Ties the top of a transformer's core frame to an upright that is bolted to the tank's back wall. Origin: centre of the wooden cross arm on which the part lies, at its top face; y towards the back, x towards the near tank end.

- Cross arm: 40 mm wide, reaching y ±195.
- Two M10 bolts at y ±40 clamp part, cross arm and frame together.
- The upright is a 40 x 20 x 4 mm steel angle that stands on the part. Its back face is at y 203. Its short leg points forward, with its outer face at x 16.
- Load: when the unit leans 15°, the tank pushes or pulls the upright with 0.4 kN along y, 102 mm above the origin.
- A bar with 33 kV leads crosses in front; its near edge is at y -132.
- Oil at up to 100 °C.
- One per transformer, 300 a year.

The push on the upright arrives about 100 mm above the arm, so the arm is bent more than it is pulled. That calls for an angle, not a flat bar. I saw a 40 x 20 x 4 mm mild steel angle to 263 mm and drill two 11 mm holes.

The weakest section is at the rear bolt hole. There 400 N x 96 mm gives 38 N m on 0.39 cm³, or about 100 MPa. A 4 mm flat with the same hole would see some 500 MPa and yield.

The 40 mm leg lies on the cross arm and matches its width. The 20 mm leg stands on the outer side, with its inner face at x 16. The upright's short leg therefore lies flat against it, and the two are welded. The bolt heads stay clear of it.

The arm ends level with the upright's back face. In front it stops 20 mm past the bolt, which leaves 72 mm to the bar with the live leads.

The model, in FreeCAD:

```python
"""Right stay arm."""

import FreeCAD as App
import Part
from FreeCAD import Vector

CLEAR = {6: 6.6, 8: 9, 10: 11, 12: 13, 24: 26}
ARM_W = 40
ARM_BOLT_Y = 40
STAY_T = 4
STAY_LEG = 20
STAY_FROM = -60
STAY_Y = 203
hand = 1

length = STAY_Y - STAY_FROM
plate = Part.makeBox(ARM_W, length, STAY_T, Vector(-ARM_W / 2, STAY_FROM, 0))
leg_x = hand * (ARM_W - STAY_T) / 2
leg = Part.makeBox(STAY_T, length, STAY_LEG, Vector(leg_x - STAY_T / 2, STAY_FROM, 0))
arm = plate.fuse(leg).removeSplitter()

for y in (-ARM_BOLT_Y, ARM_BOLT_Y):
    arm = arm.cut(Part.makeCylinder(CLEAR[10] / 2, STAY_T + 2, Vector(0, y, -1)))

result = arm
Part.show(result)
```
